- Connects a 6 mm bore laboratory hose to the water passages in the wall of a heated vessel. One serves as inlet, one as outlet.
- Datum: a 16 mm spot face on the vessel, with depths measured inward. An M8×1 hole is threaded 9 mm deep and drilled to 11 mm.
- Inside, a 6.8 mm channel leaves the side of this hole between 3.6 and 10.4 mm depth. It must stay open.
- A fibre washer, 8.2×12×1 mm, seals on the spot face.
- Water: 5 to 40 °C, up to 2 bar, about 2 L/min. The hose is pushed on by hand and must not slip off.
- The number needed is 240 a year.

The hose end and the screwed end are turned in one piece from 12 mm hexagon brass bar, which brings its own spanner flats. Four millimetres of hexagon are left, as wide as the washer it presses on.

The M8×1 stud is 9 mm long and, with the washer, reaches 8 mm into the hole. That leaves the lowest 2.4 mm of the side channel open, about 11 mm². A stud 2 mm longer would nearly close it.

The 4 mm bore has 12.6 mm² of area, so 2 L/min runs at about 2.7 m/s. It leaves a wall of 1.25 mm at the barb roots and 1.3 mm at the thread's run-out groove.

Three barbs, 7.3 mm across at a pitch of 3.5 mm, stretch the 6 mm hose by a fifth. Their gentle side faces the tip, so the hose goes on easily and the steep side holds it. Water pushes it off with only 0.2 × π/4 × 7.3² = 8 N.

The part in FreeCAD (millimetres):

```python
"""Water connector: z = 0 is the hexagon's face on the washer, 1 mm outside the spot face; z rises outward, toward the hose."""

import math
import FreeCAD as App
import Part
from FreeCAD import Vector

M8 = {"d": 8, "pitch": 1}
EDGE = 0.5
BARB_AF, BARB_CORNERS, BARB_HEX_L, BARB_END = 12, 13.5, 4, 19
BARB_D, BARB_ROOT, BARB_PITCH, BARBS = 7.3, 6.5, 3.5, 3
BARB_STUD_L, BARB_BORE = 9, 4


def root(thread):
    """The diameter of a male thread's relief and of its chamfered tip."""
    return round(thread["d"] - 1.4 * thread["pitch"], 1)


def relief(thread, tip, shoulder):
    """The diameter and the two ends of the groove that a male thread runs out into."""
    return root(thread), shoulder + math.copysign(max(round(2 * thread["pitch"], 1), 1.4), tip - shoulder), shoulder


def stud(thread, tip, shoulder):
    """The outline of a male thread from its tip to its shoulder, with chamfer and relief."""
    d, end, _ = relief(thread, tip, shoulder)
    chamfer_end = tip + math.copysign((thread["d"] - d) / 2, shoulder - tip)
    return [(d, tip), (thread["d"], chamfer_end), (thread["d"], end), (d, end), (d, shoulder)]


def barrel(d, z0, z1, edge=EDGE):
    """The outline of a cylinder with both edges chamfered."""
    return [(d - 2 * edge, z0), (d, z0 + edge), (d, z1 - edge), (d - 2 * edge, z1)]


def turned(outline):
    """Revolves an outline of (diameter, z) about z."""
    points = [Vector(0, 0, outline[0][1])]
    points += [Vector(0, d / 2, z) for d, z in outline]
    points += [Vector(0, 0, outline[-1][1]), points[0]]
    section = Part.Face(Part.makePolygon(points))
    return section.revolve(Vector(0, 0, 0), Vector(0, 0, 1), 360)


def flats(piece, across, sides, z0, z1):
    """Cuts spanner flats on a turned piece; one of them faces +y."""
    radius = across / 2 / math.cos(math.pi / sides)
    angles = [math.radians(90 + (180 + 360 * i) / sides) for i in range(sides)]
    corners = [Vector(radius * math.cos(a), radius * math.sin(a), z0) for a in angles]
    prism = Part.Face(Part.makePolygon(corners + corners[:1])).extrude(Vector(0, 0, z1 - z0))
    waste = Part.makeCylinder(across, z1 - z0, Vector(0, 0, z0)).cut(prism)
    return piece.cut(waste)


BARB_TAIL = [(d, BARB_END - k * BARB_PITCH + rise) for k in range(BARBS, 0, -1) for d, rise in ((BARB_ROOT, 0), (BARB_D, 0.6))]
CONNECTOR = [*stud(M8, -BARB_STUD_L, 0), *barrel(BARB_CORNERS, 0, BARB_HEX_L), (BARB_D, BARB_HEX_L), *BARB_TAIL, (BARB_ROOT - EDGE, BARB_END)]

connector = turned(CONNECTOR)
connector = flats(connector, BARB_AF, 6, 0, BARB_HEX_L)
bore = Part.makeCylinder(BARB_BORE / 2, BARB_STUD_L + BARB_END + 2, Vector(0, 0, -BARB_STUD_L - 1))
connector = connector.cut(bore).removeSplitter()

result = connector
Part.show(result)
```
